The owner lifts this bin from a robot vacuum, empties it and sees when it is full. It must take 350 ml. Datum: robot centre on the floor, +y rearward.

Its well spans x = ±72.8 and y = -19.3 to 114.8. Behind y = 48.8 the well's floor is at z = 53; ahead of that the bin stands on pads at z = 15.5. At each end a pocket 42 mm wide reaches 9.2 mm further.

Air enters from below through a 50 x 9 mm throat at (0, 0) and leaves downward at (0, 90); foam rings seal both, the rear one 32 mm inside, pressed at z = 53.5. A 104 x 48 x 10 mm filter with 2 mm foam round it stands over the outlet, centred on y = 83. A 53 x 20.2 x 0.5 mm silicone flap with three holes, 18 mm apart, closes the inlet.

The lid's underside is at z = 69.5, with 2 mm sealing tape. Its end latches hook inward at z = 58, up to 3 mm outside the walls. Two grip wells in the lid, 23 x 35 mm outside and centred on (±20, 29), reach down into the bin to z = 55.5.

To show its contents the bin is clear ABS, from a polished mould, with 1.5 mm walls. Everything opens up or down, so there is no slide to leave a mark.

Dirt must not fall back when the fan stops. The inlet therefore rises as a chimney, 51 x 10 mm inside at its foot, to z = 48, and the flap lies on top. A blind chamber ahead of the chimney gives the flap's three pegs a base; their heads are melted over it.

The deep part holds about 230 ml up to the flap and about 400 ml up to the lid. So 350 ml fits, but the last third lies above the flap.

Over the 32 mm outlet stands a seat for the filter. It squeezes the foam from 2 to about 1.35 mm and flares at the top, so that the filter finds its way in. The rim ends at z = 68.15 and squeezes the lid's tape by a third. Two fins at each end give the latches an edge.

CAD program (build123d, mm):

```python
"""Dust bin."""

import functools
import math
from build123d import *

WALL = 2
COVE, RIB_COVE = WALL / 2, 0.6  # inside corners between walls (outside, one wall more), and at the roots of ribs and bosses
DRAFT = 1
SKIN_DRAFT = 0.6  # for chimney, chamber and filter seat; the outer walls lean by DRAFT
FAN_Y = 90
MOUTH_Y = 0
THROAT = (50, 9)
BIN_W, BIN_FRONT, BIN_STEP, BIN_BACK, BIN_ROUND = 144, -18.5, 48, 114, 12
BIN_Z = 15.5
SHELF_Z = 53.5
BIN_TOP = 69.5
BIN_WALL = 1.5
BIN_COVE = BIN_WALL / 2
SEAL_GAP = 1.35
BIN_RIM = BIN_TOP - SEAL_GAP
LATCH_OFF = 3
LATCH_Z = 58
FLAP_PEG_D, FLAP_HEAD = 3, (4.8, 1)
CHIMNEY_Z, FLAP_PEGS, FLAP_PEG_Y = 48, (-18, 0, 18), MOUTH_Y - 9.3
FILTER_W = 104
FILTER_L = 48
FILTER_Y = 83
FILTER_SEAT_H = 5.8
UP = (Align.CENTER, Align.CENTER, Align.MIN)


def tan(degrees):
    return math.tan(math.radians(degrees))


def rects(w, l, spots=((0, 0),), r=0, turn=0):
    with BuildSketch() as sketch:
        with Locations(*spots):
            RectangleRounded(w, l, r, rotation=turn) if r else Rectangle(w, l, rotation=turn)
    return sketch.sketch


def span(x0, x1, y0, y1, r=0):
    return rects(abs(x1 - x0), abs(y1 - y0), [((x0 + x1) / 2, (y0 + y1) / 2)], r)


def outline(*corners):
    """A polygon. A corner with a third number is rounded by that radius."""
    with BuildSketch() as sketch:
        Polygon(*[corner[:2] for corner in corners], align=None)
        for x, y, r in (corner for corner in corners if len(corner) == 3):
            fillet(sketch.vertices().sort_by_distance((x, y, 0))[0], r)
    return sketch.sketch


def prism(sketch, z0, z1, draft=0, mode=Mode.ADD, plane=Plane.XY, r=0):
    """Extrudes a sketch from z0 to z1. It has its true size at z0, and narrows by the draft; r rounds its edges at z1."""
    solids = []
    for face in sketch.faces():
        face = face if face.normal_at().Z > 0 else -face
        solid = extrude(face, abs(z1 - z0), taper=draft, mode=Mode.PRIVATE).solid()
        if r:
            solid = solid.fillet(r, solid.edges().group_by(Axis.Z)[-1])
        solids.append(plane * Pos(0, 0, z0) * (solid if z1 > z0 else solid.mirror(Plane.XY)))
    return add(solids, mode=mode)


def posts(d, spots, z0, z1, draft=0, mode=Mode.ADD):
    """Round posts or holes from z0 to z1: d across at z0, and narrowing by the draft."""
    h = abs(z1 - z0)
    ends = (d / 2, d / 2 - h * tan(draft))[:: 1 if z1 > z0 else -1]
    with Locations(*[(x, y, min(z0, z1)) for x, y in spots]):
        return Cone(*ends, h, align=UP, mode=mode) if draft else Cylinder(d / 2, h, align=UP, mode=mode)


def holes(d, spots, z0, z1, draft=0):
    return posts(d, spots, z0, z1, draft, Mode.SUBTRACT)


def sharp_edges(part, inside):
    """The edges at which two faces meet in an inside corner, or in an outside one."""
    sides = {}
    for face in part.faces():
        for edge in face.edges():
            sides.setdefault(edge, []).append((face, edge.position_at(0.5), edge.tangent_at(0.5)))
    found = ShapeList()
    for edge, ((face, middle, along), *others) in sides.items():
        for other, *_ in others:
            turn = face.normal_at(middle).cross(other.normal_at(middle)).dot(along)
            if abs(turn) > 0.2 and (turn < 0) == inside:
                found.append(edge)
    return found


def inside_corners(builder):
    return sharp_edges(builder.part, True)


def outside_corners(builder):
    return sharp_edges(builder.part, False)


def level(*heights):
    """Picks the edges that lie flat at one of these heights."""
    return lambda edge: any(all(abs(edge.position_at(t).Z - z) < 0.01 for t in (0, 0.5, 1)) for z in heights)


CUT = Mode.SUBTRACT
ALONG_X = Plane.YZ  # a sketch in y and z; its heights run toward +x
BIN_ENDS = ((BIN_FRONT, -1), (BIN_BACK, 1))


def bin_plan(grow):
    return span(-BIN_W / 2 - grow, BIN_W / 2 + grow, BIN_FRONT - grow, BIN_BACK + grow, BIN_ROUND + grow)


@functools.cache
def bin_body(grow, floor, shelf, top):
    """The stepped shape that bin and well share: deep in front, shallow over the fan."""
    step = BIN_STEP + grow
    with BuildPart() as body:
        prism(bin_plan(grow + (top - BIN_TOP) * tan(DRAFT)), top, floor, DRAFT)
        prism(outline((step, shelf, 3.5 - grow), (200, shelf), (200, floor - 1), (step - (shelf - floor + 1) * tan(DRAFT), floor - 1)), -100, 100, mode=CUT, plane=ALONG_X)
        fillet(outside_corners(body).filter_by(level(top), reverse=True), COVE + BIN_WALL + grow)
    return body.part


OUTLET_D = 32
SHELF_TOP = SHELF_Z + BIN_WALL


def filter_plan(grow, y=0):
    return rects(FILTER_W + 2 * grow, FILTER_L + 2 * grow, [(0, y)], 2 + grow)


@functools.cache
def make_dust_bin(staked=True):
    floor, pegs = BIN_Z + BIN_WALL, [(x, FLAP_PEG_Y) for x in FLAP_PEGS]
    half, back, front = THROAT[0] / 2 + 0.5, THROAT[1] / 2 + 0.5, BIN_FRONT + 1.3
    seat_top = SHELF_TOP + FILTER_SEAT_H
    head_d, head_h = FLAP_HEAD if staked else (FLAP_PEG_D, FLAP_HEAD[1] * (FLAP_HEAD[0] / FLAP_PEG_D) ** 2)
    with BuildPart() as dust_bin:
        add(bin_body(0, BIN_Z, SHELF_Z, BIN_RIM))
        # the lid's latches catch under these fins
        prism(Sketch([span(x - 0.7, x + 0.7, y - way, y + way * LATCH_OFF) for y, way in BIN_ENDS for x in (-2.4, 2.4)]), BIN_RIM, LATCH_Z, 0.55)
        fillet(inside_corners(dust_bin), RIB_COVE)
        add(bin_body(-BIN_WALL, floor, SHELF_TOP, BIN_TOP), mode=CUT)
        # the chimney keeps the dirt from falling back; a blind chamber ahead of it carries the flap
        wide, rear = half + BIN_WALL, MOUTH_Y + back + BIN_WALL
        prism(outline((-wide, front), (wide, front), (wide, rear, 3), (-wide, rear, 3)), floor, CHIMNEY_Z, SKIN_DRAFT)
        # seat of the filter, over the outlet, flared for its foam
        prism(filter_plan(SEAL_GAP + 1.6, FILTER_Y), SHELF_TOP, seat_top, SKIN_DRAFT)
        prism(filter_plan(SEAL_GAP + 0.04, FILTER_Y), seat_top, SHELF_TOP, SKIN_DRAFT, CUT)
        fillet(inside_corners(dust_bin), BIN_COVE)
        prism(filter_plan(SEAL_GAP + 1, FILTER_Y), seat_top, seat_top - 1.8, 30, CUT)
        holes(OUTLET_D, [(0, FAN_Y)], SHELF_Z, SHELF_TOP)
        # the chimney's bore, the chamber, and the flap's pegs
        prism(rects(2 * half, 2 * back, [(0, MOUTH_Y)], 3), BIN_Z, CHIMNEY_Z, SKIN_DRAFT, CUT)
        prism(span(-half, half, front + 1.1, MOUTH_Y - back - BIN_WALL, 1.5), BIN_Z, CHIMNEY_Z - BIN_WALL, SKIN_DRAFT, CUT, r=BIN_COVE)
        posts(FLAP_PEG_D, pegs, CHIMNEY_Z, CHIMNEY_Z + FLAP_T)
        posts(head_d, pegs, CHIMNEY_Z + FLAP_T, CHIMNEY_Z + FLAP_T + head_h)  # heat-staked over the flap
    return dust_bin.part


FLAP_T = 0.5

result = make_dust_bin()
```
